- Two of these clamp a 9.8 kg switch box to overhead busway. Each reaches behind a rail of the duct, and an M6 bolt draws it tight.
- The hook slides in a channel 15 mm wide. Datums: the bolt's axis and the channel's floor, through which the bolt enters. A retaining washer stands 0.7 mm above the floor.
- Rail: outer edge 17 mm from the bolt's axis, rear face 72 above the floor.
- Two 4 mm cross pins guide the hook: one 27 above the floor, its face 11.4 from the axis on the rail's side, the other 49 above, its face 7.6 from the axis on the bolt's side.
- When the channel is folded away, a wall stands 22.5 mm from the axis on the rail's side.
- Clamping force 1,250 N at 1.5 Nm. The hook must open at least 5 mm beyond the rail.
- Indoors, dry. 2,000 a year.

The pull on the rail and the pull of the bolt lie on opposite sides of the hook's web, so the web bends. That settles the material.

- **Stress:** the toe ends 21.5 mm from the bolt, 1 mm short of the wall, and overlaps the rail by 4.5. The middle of that overlap is 9.75 mm from the web's centre: 1,250 x 9.75 = 12.2 Nm. On a section of 14 x 3 mm (21 mm³) this gives 580 MPa, plus 30 from the direct pull. Mild steel would yield. C45 at 38 HRC holds, but without twice the strength in hand, so the 1.5 Nm must be kept.
- **Guiding:** the 3 mm web runs between the two pins with 0.4 mm on each side. They stop the hook from tipping off the rail.
- **Height:** 67.5 mm. Clamped, the foot stands 7.5 above the floor, which leaves 6.8 mm of draw.
- **Making:** laser-cut, bent to 4.5 mm inside radius and tapped M6 while soft, then quenched, tempered and zinc plated.

CAD program (FreeCAD, mm):

```python
"""Hook. The origin lies on the bolt's axis at the underside of the foot, 7.5 mm above the channel's floor when clamped; y points to the rail's side, z away from the floor."""

import FreeCAD as App
import Part
from FreeCAD import Vector

LEVER = 3
HOOK_W = 14
HOOK_HEIGHT = 67.5
HOOK_WEB = 9.5
HOOK_TIP = 21.5


def edges_at(shape, points):
    """The edges whose centres lie on the points."""
    return [e for e in shape.Edges if any((e.CenterOfMass - p).Length < 1e-3 for p in points)]


low = LEVER / 2
back, front = HOOK_WEB - LEVER / 2, HOOK_WEB + LEVER / 2
inside = 1.5 * LEVER

# Side profile with sharp bends, extruded across the width
outline = [
    (-7, 0),
    (front, 0),
    (front, HOOK_HEIGHT - LEVER),
    (HOOK_TIP, HOOK_HEIGHT - LEVER),
    (HOOK_TIP, HOOK_HEIGHT),
    (back, HOOK_HEIGHT),
    (back, LEVER),
    (-7, LEVER),
]
points = [Vector(-HOOK_W / 2, y, z) for y, z in outline]
profile = Part.Face(Part.makePolygon(points + points[:1]))
part = profile.extrude(Vector(HOOK_W, 0, 0))

# Inside and outside of the two bends
part = part.makeFillet(inside, edges_at(part, [Vector(0, back, LEVER), Vector(0, front, HOOK_HEIGHT - LEVER)]))
part = part.makeFillet(inside + LEVER, edges_at(part, [Vector(0, front, 0), Vector(0, back, HOOK_HEIGHT)]))

# Corners of the foot
part = part.makeFillet(6, edges_at(part, [Vector(x, -7, low) for x in (-HOOK_W / 2, HOOK_W / 2)]))

part = part.cut(Part.makeCylinder(6 / 2, LEVER + 2, Vector(0, 0, -1)))

result = part
Part.show(result)
```
